A carriage runs along a gantry beam. Each of its two ends needs a part that meets the end stop and holds the bellows; 200 a year.

"Out" is from the beam's front face, "up" and "down" from its top face, in mm. The part lies on the ends of the carriage's aluminium plate, 40 to 60 out, and shelf, 48 to 68 up.

It passes two rails, 23 wide and 22 high, on the front face 45 and 255 down. It also passes two ribs: one on the beam's top, 40 high, the other 5 to 9 out with its top 283 down.

The bellows' end is an angle with folds 18 deep. Its outside runs 60 out and 60 up, from 283 down at the front to 45 behind the front face on top.

The shock absorber's button, 22 across, strikes 19 out and 150 down: (200 + 82) J / 25 mm = 11.3 kN, so allow 13.

The blow lands 21 mm beside the carriage plate, so the cheek has to carry it across in bending. It is 16 mm 6061-T6, laser-cut flat and welded to the ends of plate and shelf, which are aluminium too.

The blow spreads at about 45° from the button, so of the 160 of height between the rail notches only 22 + 2 x 21 = 64 carries it: 13,000 x 21 / (64 x 16² / 6) = 100 MPa. 6061 bears about 105 beside a weld, so 16 mm holds, but with little to spare. At 10 mm it would be 256.

The outline follows the bellows: an upright 57 wide and, on top, an arm 25 high that reaches back over the beam. Both are wider than the folds, so the bellows' end finds a face at the front and on top.

The cheek stays 3 off the beam's face and over both ribs. Two notches, 50 high, pass the rails with 3 in front of them. As a flat plate it fits either end.

The part in OpenSCAD (millimetres):

```openscad
// Carriage cheek. Takes the cross bellows and the buffer's blow, which it leads into plate and shelf.
// x runs out from the beam's middle, with its front face at 130; z runs up from the floor, with the beam's top face at 1340.

$fn = 96;

BEAM_W = 260;
BEAM_Z = [1040, 1340];
CROSS_RAIL_Z = [1085, 1295];
CARRIAGE_X = [170, 190];
SHELF_Z = [1388, 1408];

BEAM_FACE = BEAM_W / 2;
HOOD_BACK = 85;
CHEEK_T = 16;
TOP_GUIDE_Z = 1380;
LOW_GUIDE_Z = [BEAM_Z[0] + 4, 1057];

face = BEAM_FACE + 3;
low = LOW_GUIDE_Z[1] + 3;
top = TOP_GUIDE_Z + 3;

module cheek() {
    rotate([90, 0, 0])
        linear_extrude(height = CHEEK_T, center = true)
            difference() {
                polygon([
                    [face, low],
                    [CARRIAGE_X[1], low],
                    [CARRIAGE_X[1], SHELF_Z[1]],
                    [HOOD_BACK, SHELF_Z[1]],
                    [HOOD_BACK, top],
                    [face, top]
                ]);
                for (z = CROSS_RAIL_Z)
                    translate([BEAM_FACE, z])
                        square([50, 50], center = true);
            }
}

cheek();
```
